A 76 kg carriage on a take-out robot pulls itself along a fixed rack with a hardened pinion of module 2, 25 teeth and 20° pressure angle. The pinion's upright axis runs 47 mm from a 3 mm high shoulder milled on an iron beam and covers 1,052 mm with the end stops fully pressed; measured up from the beam's flat seat, its teeth stand from 2 to 28 mm and the carriage's underside passes at 30 mm, with two guide pins that reach down to 25 mm and 1 mm past the shoulder, over the seat. The drive pushes with up to 1,353 N at 2 m/s, three shifts a day in oil mist and dust, the pinion's teeth are already thinned by 0.06 mm for a total play of about 0.12 mm, and 300 racks are needed a year.

The rack has to carry 1,353 N for years without wearing, so it is C45, milled, hardened and then ground.

- **Section:** The pinion's pitch line lies 47 − 25 = 22 mm from the shoulder. With 2 mm of tooth above it, the bar is 24 mm deep. It is also 24 mm high, so 22 mm of tooth width engages and 6 mm stays free under the carriage. Its two guide pins pass 1 mm above the bar's back edge, so the bar can't be made higher.
- **Length:** 172 teeth make 1,080.7 mm, 28.7 mm more than the pinion's run. Both ends fall in the middle of a tooth.
- **Strength:** With the whole force at a tooth's tip, the root sees 6 × 1,353 × 4.5 / (22 × 4.9²) = 69 MPa.
- **Play:** The gaps are 0.06 mm wider than half the pitch, the rack's share.
- **Fixing:** The teeth press the bar into the shoulder. Nine M6 screws, 125 mm apart, hold it down. Their heads are sunk 7 mm, and the counterbores stay 5 mm below the tooth roots.

The part in CadQuery (millimetres):

```python
"""Rack. Along x from the middle of a tooth, the pitch line on y = 0."""

import math
import cadquery as cq

MODULE = 2
BACKLASH = 0.12
RACK_SIDE = 24
RACK_TEETH = 172
RACK_BOLT = 13
RACK_PITCH = math.pi * MODULE
RACK_LENGTH = RACK_TEETH * RACK_PITCH
CLEARANCE = {3: 3.4, 4: 4.5, 5: 5.5, 6: 6.6, 8: 9, 16: 17.5}
COUNTERBORE = {4: 8, 5: 9.5, 6: 11, 8: 15}


def row(count, pitch, middle=0):
    return [middle + (k - (count - 1) / 2) * pitch for k in range(count)]


RACK_SCREW = 6
RACK_GRIP = 17
RACK_HOLES = [(x, -RACK_BOLT) for x in row(9, 125, RACK_LENGTH / 2)]


def rack_gap(module, backlash):
    """One gap of a rack on its pitch line, open toward +y."""
    half, slope = (math.pi * module + backlash) / 4, math.tan(math.radians(20))
    return [(side * (half + height * slope), height) for side, height in ((-1, module), (-1, -1.25 * module), (1, -1.25 * module), (1, module))]


gap = rack_gap(MODULE, BACKLASH)
teeth = [(x + dx, y) for x in row(RACK_TEETH, RACK_PITCH, RACK_LENGTH / 2) for dx, y in gap]

rack = (
    cq.Workplane("XY")
    .polyline([(0, MODULE - RACK_SIDE), (0, MODULE), *teeth, (RACK_LENGTH, MODULE), (RACK_LENGTH, MODULE - RACK_SIDE)])
    .close()
    .extrude(RACK_SIDE)
    .faces(">Z")
    .workplane(origin=(0, 0, 0))
    .pushPoints(RACK_HOLES)
    .cboreHole(CLEARANCE[RACK_SCREW], COUNTERBORE[RACK_SCREW], RACK_SIDE - RACK_GRIP)
)

result = rack
```
